- Lines the cable passage of a hollow robot joint and carries the output's angle to an encoder at the rear.
- A 19 mm bundle of moving cables must pass through.
- Datum: the output carrier's front recess face, rearwards positive.
- Carrier: bore 24.04 from 0 to 3; four M2.5 threads on a 28 circle. In front of the face a space 40 across and 4 deep is free.
- Two gear shafts with 24.7 bores surround the tube from 3.5 to 51 and turn at up to 1,985 rpm. They must not touch it.
- The encoder's hub screws on from the rear with M24 × 0.5, engaged from 61 to 64, and stops against the tube's end at 65.5.
- Load: bearing drag only. Greased outside, dry inside.
- 400 a year.

Between the cables and the spinning shafts there is little room for a wall. An outside of 24 leaves 0.35 a side to the shafts, and a bore of 21.5 gives the bundle 2.5 of play. The wall is 1.25, and the thread takes about 0.3 of it. I use 304 stainless because cables rub on the bore and it needs no coating there.

The tube is turned from hollow bar. Outside and thread are cut while the wall is still thick; the bore follows in jaws that back the whole length, since the finished wall would give way under the tool.

A front flange, 35 across and 2.5 thick, takes four countersunk M2.5, so no heads stand in the cables' way. The rear thread is 5 long behind a relief of 1.5, where 0.9 of wall remains. The square rear end is the stop for the encoder's hub. The bore's front edge is chamfered for the cables.

The part in CadQuery (millimetres):

```python
"""Central tube.

Heights in the profile count rearwards from the joint's output face; the brief's datum is at RECESS_Z.
The finished solid has z = 0 in its flange's front face, 2.5 in front of that datum, and z points rearwards.
"""

import math
import cadquery as cq

EDGE = 0.3
CLEAR = {2: 2.2, 2.5: 2.7, 3: 3.4, 4: 4.5, 5: 5.3}
SUNK_HEAD = {2.5: 5, 3: 6, 4: 8}  # DIN 7991
THROUGH_D = 21.5
CLAMP_Z = 3
REAR_Z = CLAMP_Z + 69


def around(diameter, angles):
    """Points on a circle about the axis."""
    return [(diameter / 2 * math.cos(math.radians(a)), diameter / 2 * math.sin(math.radians(a))) for a in angles]


def spaced(count, first=0):
    return [first + 360 / count * k for k in range(count)]


TUBE_SCREWS = around(28, spaced(4))
RECESS_Z = 5.5
TUBE_D = 24
TUBE_Z, TUBE_FLANGE_D, TUBE_TOP = RECESS_Z - 2.5, 35, REAR_Z - 1
TUBE_THREAD_Z = TUBE_TOP - 5
TUBE_RELIEF_D = TUBE_D - 0.7
TUBE_RELIEF_W = 1.5
TUBE = [
    (THROUGH_D, TUBE_Z), (TUBE_FLANGE_D, TUBE_Z), (TUBE_FLANGE_D, RECESS_Z), (TUBE_D, RECESS_Z), (TUBE_D, TUBE_THREAD_Z - TUBE_RELIEF_W),
    (TUBE_RELIEF_D, TUBE_THREAD_Z - TUBE_RELIEF_W), (TUBE_RELIEF_D, TUBE_THREAD_Z), (TUBE_D, TUBE_THREAD_Z), (TUBE_D, TUBE_TOP),
    (THROUGH_D, TUBE_TOP)]

tube = (
    cq.Workplane("XZ")
    .polyline([(d / 2, z - TUBE_Z) for d, z in TUBE])
    .close()
    .revolve(360, (0, 0, 0), (0, 1, 0))
)
tube = tube.faces("<Z").edges().chamfer(EDGE)
tube = tube.faces(">Z").edges(cq.selectors.RadiusNthSelector(-1)).chamfer(EDGE)
tube = tube.faces(">Z").edges(cq.selectors.RadiusNthSelector(0)).chamfer(0.2)
tube = (
    tube.faces("<Z")
    .workplane(origin=(0, 0, 0))
    .pushPoints(TUBE_SCREWS)
    .cskHole(CLEAR[2.5], SUNK_HEAD[2.5], 90, depth=RECESS_Z - TUBE_Z)
)

result = tube
```
